This floor of an indoor robot lies on a frame 510 mm wide and carries a 6 kg power unit on four feet at x = ±107, y = −162 and −278; x and y run from the frame's centre, y to the rear, and bars support it along x = 0 and ±245, across y = 82, and from y = −325 to −265. M5 screws pass at (±245,0), (±245,±228), (0,−315), (0,252), (±33,82), (0,49), (0,115) and (−90,82), and M4 screws at (±154.2,−315), (±154.2,−125), (120,−6), (196,−6), (±51,82), (0,−84), (−215,−25), (−145,−25), (−197,116), (−133,116), (±155,164) and (−152,59). A grommet needs a 20 mm hole at (−90,−12), a switch has a 12 mm bush at (−212,48) and a locating peg under 3 mm wide at (−212,59), and ten decks are made a year.

The deck is flat and full of holes, so laser cutting makes outline and holes in one pass, with no tool to pay for at ten a year. I use 5052-H32 aluminium.

The power unit's front feet stand over the front support; each rear foot puts about 15 N near the middle of the span between two bars. A 165 mm wide strip of 3 mm sheet sags about 0.14 mm there; at 2 mm it would sag about 0.5 mm. So 3 mm it is.

The plate is 510 mm wide and runs from y = −325 to 265. That leaves 10 mm beyond the front screws and 13 mm behind the last one. Its corners are rounded to 2 mm.

Holes are 5.5 mm for M5 and 4.5 mm for M4. The switch gets 12.3 mm, and its peg 3.4 mm, which stops it turning. Four further 4.5 mm holes lie at (±195,−238) and (±195,198).

The model, in FreeCAD:

```python
"""Deck."""

import math
import FreeCAD as App
import Part
from FreeCAD import Vector

SERIES_20 = dict(size=20, slot=6.2, lip=1.6, room=5.5, side=1.7, deep=6.1, core=4.2)
SERIES_30 = dict(size=30, slot=8.2, lip=2.1, room=8.25, side=2.8, deep=9, core=6.8)
RAIL = SERIES_20["size"]
MAST = SERIES_30["size"]
CLEAR = {3: 3.4, 4: 4.5, 5: 5.5}  # clearance holes
FRAME_W, FRAME_L, END_RAIL_W = 510, 650, 3 * RAIL
SIDE_X, AXLE_Y = (FRAME_W - RAIL) / 2, (FRAME_L - END_RAIL_W) / 2
FRONT_SLOT_Y = -AXLE_Y - RAIL
DECK_T = 3
DECK_L = FRAME_L - END_RAIL_W  # the rear rail stays bare
DECK_SCREWS = [(s * SIDE_X, y) for s in (-1, 1) for y in (-228, 0, 228)] + [(0, FRONT_SLOT_Y), (0, 252)]
SPARE_HOLES = [(s * 195, y) for s in (-1, 1) for y in (-238, 198)]
CLIP_SCREWS = [(s * 155, 164) for s in (-1, 1)]
GROMMET_AT, GROMMET_HOLE, DECK_EARTH_X = (-90, -12), 20, -90
ANGLE_HOLE = 18
MAST_Y = 82
ANGLE_R = MAST / 2 + ANGLE_HOLE
RELEASE_AT = (-212, 48)
RELEASE_D = 12
RELEASE_PLAY = 0.3
RELEASE_PEG_Y = 11
RELEASE_PEG_HOLE = 3.4
RELEASE_CLIP = (-152, 59)
RECEIVER_AT = (-165, 116)
RECEIVER_SCREW_X = 32
RECEIVER_SCREWS = [(RECEIVER_AT[0] + s * RECEIVER_SCREW_X, RECEIVER_AT[1]) for s in (-1, 1)]
STATION_Y = -220
STATION_L = 275
STATION_W = 165
BLOCK_WALL = 6
BLOCK_PLAY = 0.7
BLOCK_X, BLOCK_Y = STATION_L / 2 + BLOCK_PLAY + BLOCK_WALL, STATION_W / 2 + BLOCK_PLAY + BLOCK_WALL
BLOCK_TAB_ANGLE = 30
BLOCK_SCREW_Y = STATION_Y - BLOCK_Y - FRONT_SLOT_Y  # puts the front two of BLOCK_SCREWS level with the M5 screw at (0, -315)
BLOCK_SCREW_X = BLOCK_SCREW_Y / math.tan(math.radians(BLOCK_TAB_ANGLE))
BLOCK_CORNERS = ((1, 1), (-1, 1), (-1, -1), (1, -1))
BLOCK_SCREWS = [(i * (BLOCK_X + BLOCK_SCREW_X), STATION_Y + j * (BLOCK_Y + BLOCK_SCREW_Y)) for i, j in BLOCK_CORNERS]
CONTACTOR_AT = (-180, -25)
CONTACTOR_SCREW_X = 35
CONTACTOR_SCREWS = [(CONTACTOR_AT[0] + s * CONTACTOR_SCREW_X, CONTACTOR_AT[1]) for s in (-1, 1)]
BATTERY_AT = (158, -6)
TRAY_TAB_X = 38
TRAY_SCREWS = [(BATTERY_AT[0] + s * TRAY_TAB_X, BATTERY_AT[1]) for s in (-1, 1)]
BOARD_TRAY_SCREWS = [(-51, MAST_Y), (51, MAST_Y), (0, -84)]


def polar(r, degrees):
    return r * math.cos(math.radians(degrees)), r * math.sin(math.radians(degrees))


def bolt_circle(pcd, count, start=0):
    return [polar(pcd / 2, start + 360 * k / count) for k in range(count)]


FOOT_SCREWS = [(x, MAST_Y + y) for x, y in bolt_circle(2 * ANGLE_R, 4)]
DECK_HOLES = {CLEAR[5]: DECK_SCREWS + FOOT_SCREWS + [(DECK_EARTH_X, MAST_Y)], GROMMET_HOLE: [GROMMET_AT],
              CLEAR[4]: BLOCK_SCREWS + TRAY_SCREWS + BOARD_TRAY_SCREWS + CONTACTOR_SCREWS + RECEIVER_SCREWS + CLIP_SCREWS + [RELEASE_CLIP] + SPARE_HOLES,
              RELEASE_D + RELEASE_PLAY: [RELEASE_AT], RELEASE_PEG_HOLE: [(RELEASE_AT[0], RELEASE_AT[1] + RELEASE_PEG_Y)]}


deck = Part.makeBox(FRAME_W, DECK_L, DECK_T, Vector(-FRAME_W / 2, -FRAME_L / 2, 0))
deck = deck.makeFillet(2, [e for e in deck.Edges if e.BoundBox.ZLength > DECK_T / 2])
holes = [Part.makeCylinder(d / 2, DECK_T + 2, Vector(x, y, -1)) for d, places in DECK_HOLES.items() for x, y in places]
deck = deck.cut(holes)

result = deck
Part.show(result)
```
